- Seats a light globe on a floating drone and closes its hull.
- Datum: the chassis plate's top, on the upright axis; 0° right as seen from the front, 90° rear.
- Plate: a 3.5 mm O-ring at radius 146.75, which stands 0.8 mm proud; M4 nuts at radius 162, every 45° from 0°; 7 mm locating holes at radius 172, 0° and 135°. A float ring starts at about radius 179. Bolt heads and brackets stand on the plate out to radius 141, up to z = 3.7.
- Globe: 296 mm ball, centre at z = 104, flat base at z = 8. Twelve M4 screws at radius 96, from 15°. Its 2 mm gasket works at 1.6 mm.
- A lamp's base plate hangs underneath, top at z = 1.4: M3 screws at radius 79.5, every 90° from 0°; 4.5 mm holes at radius 79, 20° and 160°. Its 120 mm drum passes through. Four arms, 44 mm wide, run from the base at 45°, 135°, 225° and 315° to radius 141, where their top is at z = 4.5. A 14 mm slot in the base, 14 mm from the rear line towards 180°, lets the panel's leads in.
- Three M12 panel fittings at the rear, reachable beside the globe.
- Crew may lift all 17 kg by the globe.
- IP67, salt water, sun; 50 a year.

One piece has to join two seals, a lamp and a tilted switch panel. Powder-printed PA12 does that without a mould; it is then sealed and painted.

The land on the O-ring runs from radius 142.5 to 152 and is skimmed smooth, because a printed face would leak. On a land printed level with the webs, a skim of 0.5 mm would leave the O-ring 0.3 mm of its 0.8 mm squeeze. So the land is printed with 0.5 mm of stock under it, out to radius 151.5, which is skimmed off level with the webs. Eight webs, 26 mm wide and 14 mm thick, reach out to the nuts. Lifting by the globe puts 170 / 8 = 21 N on each.

The gasket's seat is at z = 6.4, and a rim round it stops the globe at z = 8. The gasket therefore ends up 1.6 mm thick however hard the screws are pulled. Two 6 mm pins clock the collar on the plate, and two 4 mm pegs locate the lamp's base.

The panel leans out by 30°, so that a plug clears the ball. The part is printed turned by 22.5°, which narrows it from 355 to 337 mm on the machine's axes.

The model, in CadQuery:

```python
"""Collar. The globe's seat and the hull's lid, with eight webs out to the ring and a switch panel at the back.

The chassis plate's top lies at z = 254 here, and the part is turned as it is printed: the plate's 0 degrees lie at -22.5."""

import math
import cadquery as cq

GASKET_GAP = 1.6
CLEAR = {1.6: 1.8, 2: 2.4, 2.5: 2.9, 3: 3.4, 4: 4.5, 5: 5.5}  # clearance holes
INSERT_L = {2: 4, 2.5: 5, 3: 6}
RING_Z = 246
SKIN = 2
PLATE_T = 6
PLATE_BORE_R = 178.5
PLATE_Z = RING_Z + SKIN
PLATE_TOP = PLATE_Z + PLATE_T
WEBS, WEB_W, WEB_TOP = 8, 26, 268
WEB_BOLT_R, WEB_SEAT, KEY_PIN_R, KEY_PIN_D, KEY_PIN_L, KEY_PIN_ANGLES = 162, 261, 172, 6, 4, (0, 135)
HULL_R = 152
GLOBE_Z = 358
GLOBE_NECK = -96
GLOBE_SCREWS = 12
GLOBE_SCREW_R = 96
COLLAR_SEAT = GLOBE_Z + GLOBE_NECK - GASKET_GAP
COLLAR_FLOOR, COLLAR_BORE_R, COLLAR_LAND_R, COLLAR_STOP_R = COLLAR_SEAT - 5, 74, 142.5, 104.5
LAND_STOCK = 0.5  # printed under the land, and skimmed off level with the webs
COLLAR_TURN = 22.5  # it is printed with its webs between the printer's axes
PANEL_R, PANEL_Z, PANEL_T, PANEL_LEAN, PANEL_ANGLES = 141, 277, 5, 30, (78, 90, 102)  # it leans out, so that a plug clears the globe
PANEL_FLAT, BOX_SPANNER_D = 5.4, 21  # the flat on a switch's thread, and the room round its nut
MOUNT_T = 3
MOUNT_SCREW_R = 79.5
BASE_PEG_R = 79
BASE_PEG_D = 4
BASE_PEG_ANGLES = (20, 160)
PANEL_WAY_X, PANEL_WAY_W, PANEL_EYE_Y = -14, 14, 101  # where the panel's leads run in under the collar


def polar(r, angle):
    return r * math.cos(math.radians(angle)), r * math.sin(math.radians(angle))


def around(r, count, start=0):
    """Evenly spaced points on a circle."""
    return [polar(r, start + i * 360 / count) for i in range(count)]


def turned(*points, angle=360):
    """A turn about Z of the half section through (r, z) points."""
    return cq.Workplane("XZ").polyline(points).close().revolve(angle, (0, 0, 0), (0, 1, 0))


def rod(d, z0, z1, points=((0, 0),)):
    return cq.Workplane("XY", origin=(0, 0, z0)).pushPoints(list(points)).circle(d / 2).extrude(z1 - z0)


def block(w, h, z0, z1, x=0, y=0):
    return cq.Workplane("XY", origin=(x, y, z0)).rect(w, h).extrude(z1 - z0)


def insert_hole(d, z, points, way=-1):
    """The seat of a heat-set insert whose mouth lies at z."""
    return rod(d + 1, z, z + way * (INSERT_L[d] + 1.5), points)


lean = math.radians(PANEL_LEAN)
PANEL = cq.Plane(
    origin=(PANEL_R, 0, PANEL_Z),
    xDir=(math.cos(lean), 0, -math.sin(lean)),
    normal=(math.sin(lean), 0, math.cos(lean)),
)


def on_panel(out, up):
    point = PANEL.toWorldCoords((out, 0, up))
    return point.x, point.z


def panel_barrel(length, more=0):
    """The M12 barrel of a switch or socket under the panel's face, with the flat that keeps it from turning."""
    flat = cq.Workplane(PANEL).moveTo(PANEL_FLAT + more + 1, 0).rect(2, 12).extrude(-length)
    return cq.Workplane(PANEL).circle(6 + more).extrude(-length).cut(flat)


stop = COLLAR_SEAT + GASKET_GAP  # the globe lands here when its gasket is squeezed

# the hull's lid and its webs
webs = (
    cq.Workplane("XY", origin=(0, 0, PLATE_TOP))
    .polarArray(WEB_BOLT_R, 0, 360, WEBS)
    .rect(60, WEB_W)
    .extrude(WEB_TOP - PLATE_TOP)
)
part = (
    rod(2 * HULL_R, PLATE_TOP, WEB_TOP)
    .union(webs)
    .edges("|Z")
    .filter(lambda e: abs(math.hypot(e.Center().x, e.Center().y) - HULL_R) < 0.1)
    .fillet(8)
    .intersect(rod(2 * (PLATE_BORE_R - 0.8), PLATE_TOP, WEB_TOP))
)
rim = (
    cq.Workplane("XZ")
    .moveTo(126.5, 277)
    .lineTo(0, 277)
    .lineTo(0, WEB_TOP)
    .lineTo(142, WEB_TOP)
    .radiusArc((126.5, 277), 18)
    .close()
    .revolve(360, (0, 0, 0), (0, 1, 0))
)
part = part.union(rim)

# the switch panel, with its outer lip rounded
lip = on_panel(12, -0.3)
panel = (
    turned((120, WEB_TOP), (HULL_R - 0.5, WEB_TOP), lip, on_panel(-16, -0.3), angle=36)
    .edges("%CIRCLE")
    .filter(lambda e: abs(e.radius() - lip[0]) < 0.01)
    .fillet(2)
    .rotate((0, 0, 0), (0, 0, 1), 72)
)
part = part.union(panel)

# the globe's seat, and the hollow under it
part = part.cut(
    turned((0, COLLAR_SEAT), (COLLAR_STOP_R, COLLAR_SEAT), (COLLAR_STOP_R, stop), (113.5, stop), (132, 286), (0, 286))
)
part = part.cut(
    turned(
        (0, PLATE_TOP),
        (COLLAR_LAND_R, PLATE_TOP),
        (COLLAR_LAND_R, WEB_TOP - 3.5),
        (121, WEB_TOP - 3.5),
        (114, COLLAR_FLOOR),
        (0, COLLAR_FLOOR),
    )
)
mount_screws = around(MOUNT_SCREW_R, 4)
part = part.union(rod(9, COLLAR_SEAT, COLLAR_SEAT + 5, mount_screws))
part = part.cut(insert_hole(3, COLLAR_FLOOR, mount_screws, 1))
part = part.cut(rod(2 * COLLAR_BORE_R, PLATE_TOP, WEB_TOP))
part = part.union(
    turned(
        (COLLAR_LAND_R, PLATE_TOP - LAND_STOCK),
        (HULL_R - 0.5, PLATE_TOP - LAND_STOCK),
        (HULL_R - 0.5, PLATE_TOP),
        (COLLAR_LAND_R, PLATE_TOP),
    )
)

# screws and pins
part = part.cut(rod(CLEAR[4], COLLAR_FLOOR, COLLAR_SEAT, around(GLOBE_SCREW_R, GLOBE_SCREWS, 180 / GLOBE_SCREWS)))
web_bolts = around(WEB_BOLT_R, WEBS)
part = part.cut(rod(CLEAR[4] + 1, PLATE_TOP, WEB_TOP, web_bolts))
part = part.cut(rod(10, WEB_SEAT, WEB_TOP, web_bolts))
key_pins = rod(KEY_PIN_D, PLATE_TOP - KEY_PIN_L, PLATE_TOP, [polar(KEY_PIN_R, a) for a in KEY_PIN_ANGLES])
part = part.union(key_pins.faces("<Z").edges().chamfer(1))  # pins that clock the collar
base_pegs = rod(BASE_PEG_D, COLLAR_FLOOR - MOUNT_T, COLLAR_FLOOR, [polar(BASE_PEG_R, a) for a in BASE_PEG_ANGLES])
part = part.union(base_pegs.faces("<Z").edges().chamfer(0.7))  # they locate the light mount's base

# an eye for the panel's leads
part = part.union(block(PANEL_WAY_W + 4, 4, COLLAR_FLOOR - 5, COLLAR_FLOOR, PANEL_WAY_X, PANEL_EYE_Y))
part = part.cut(block(PANEL_WAY_W, 4, COLLAR_FLOOR - 3.5, COLLAR_FLOOR, PANEL_WAY_X, PANEL_EYE_Y))

# the switches' seats
spot = cq.Workplane(PANEL).circle(16.5 / 2).extrude(-1)
spanner = cq.Workplane(PANEL).workplane(offset=-PANEL_T).circle(BOX_SPANNER_D / 2).extrude(-22)
barrel = panel_barrel(PANEL_T, 0.2)
for a in PANEL_ANGLES:
    part = part.union(spot.rotate((0, 0, 0), (0, 0, 1), a))
    part = part.cut(spanner.rotate((0, 0, 0), (0, 0, 1), a))
    part = part.cut(barrel.rotate((0, 0, 0), (0, 0, 1), a))

result = part.rotate((0, 0, 0), (0, 0, 1), -COLLAR_TURN)
```
